An infrared lamp looks out sideways from the rim of a hovering toy. This piece holds it and keeps its light from leaking to the sides. The lamp is 3 mm across and 5.2 mm long, including a flange 3.8 mm across and 1 mm thick at its back.

The holder is a floor between two upright cheeks, 5.2 mm apart. The cheeks are ABS, 1.1 mm thick. Datum: the lamp's axis, above a 1.5 mm hole in the floor. The floor's top is 2.5 mm below the axis, and the floor is 1.8 mm thick. Each cheek has a window from 0.5 mm behind the hole to 2 mm in front of it; its upper edge is 1.5 mm above the axis. The front face of the lamp's flange belongs 3.8 mm behind the hole. A hood begins 5.5 mm in front. The piece is pushed in from above by hand and must survive drops. We need 400,000 a year.

Black PP blocks the light and is tough enough for a snap fit. The body is a tube 4.8 mm across and 9 mm long: it starts at the lamp's flange and ends 0.3 mm short of the hood.

The first 2.6 mm of the bore is 2.9 mm wide and grips the 3 mm lamp. Beyond that it opens slightly to the mouth, so two pins of a plain mould can meet in it.

A 1.3 mm lug drops into the floor's hole and fixes the sleeve along and across. Two barbs, 5.9 mm across at the top, slope inward below, so they wedge the cheeks apart on the way down; the tube itself is a closed ring with a 0.9 mm wall and hardly gives. The cheeks then spring back and the barbs sit in the windows, where they catch about 0.35 mm a side with 0.2 mm of play under the edge. Nothing needs glue or a tool.

The model, in CadQuery:

```python
"""Side sleeve."""

import cadquery as cq

PLAY = 0.2
DECK_Z = 21.5  # top of the holder's floor; this and the other heights are above the ground
SPOKE_H = 1.8
CHEEK_WINDOW = (46.5, 49, 25.5)  # from, to, top
LED_D = 3
SLEEVE_D = 4.8
SLEEVE_L = 9
SLEEVE_Z = 24
LUG_D, LUG_AT = 1.3, 3.8
BARB_W, BARB_L = 5.9, 1.4  # two barbs catch in the windows of the holder's cheeks
LAMP_SEAT, LAMP_GRIP = 2.6, 0.1


def make_side_sleeve():
    """Bore along +Z from the lamp's flange; the lug points to +X."""
    bore, mouth = (LED_D - LAMP_GRIP) / 2, LED_D / 2 + 0.06
    r = SLEEVE_D / 2
    sleeve = (
        cq.Workplane("XZ")
        .polyline([
            (bore + 0.2, 0), (r - 0.06, 0), (r, LUG_AT), (r - 0.08, SLEEVE_L),
            (mouth, SLEEVE_L), (bore, LAMP_SEAT), (bore, 0.3),
        ])
        .close()
        .revolve(360, (0, 0, 0), (0, 1, 0))
    )
    collar = (
        cq.Workplane("YZ", origin=(mouth + 0.2, 0, LUG_AT))
        .circle(LUG_D / 2 + 0.5)
        .extrude(SLEEVE_Z - DECK_Z - mouth - 0.2)
    )
    lug = (
        cq.Workplane("YZ", origin=(SLEEVE_Z - DECK_Z, 0, LUG_AT))
        .circle(LUG_D / 2)
        .extrude(SPOKE_H - 0.1)
        .faces(">X")
        .edges()
        .chamfer(0.25)
    )
    catch = SLEEVE_Z - CHEEK_WINDOW[2] + PLAY
    barb = (
        cq.Workplane("XY", origin=(0, 0, LUG_AT))
        .polyline([
            (catch, 1.7), (0.7, r - 0.5), (0.7, r - 0.2),
            (catch + 0.5, BARB_W / 2), (catch, BARB_W / 2),
        ])
        .close()
        .extrude(BARB_L)
    )
    return sleeve.union(collar).union(lug).union(barb).union(barb.mirror("XZ"))


result = make_side_sleeve()
```
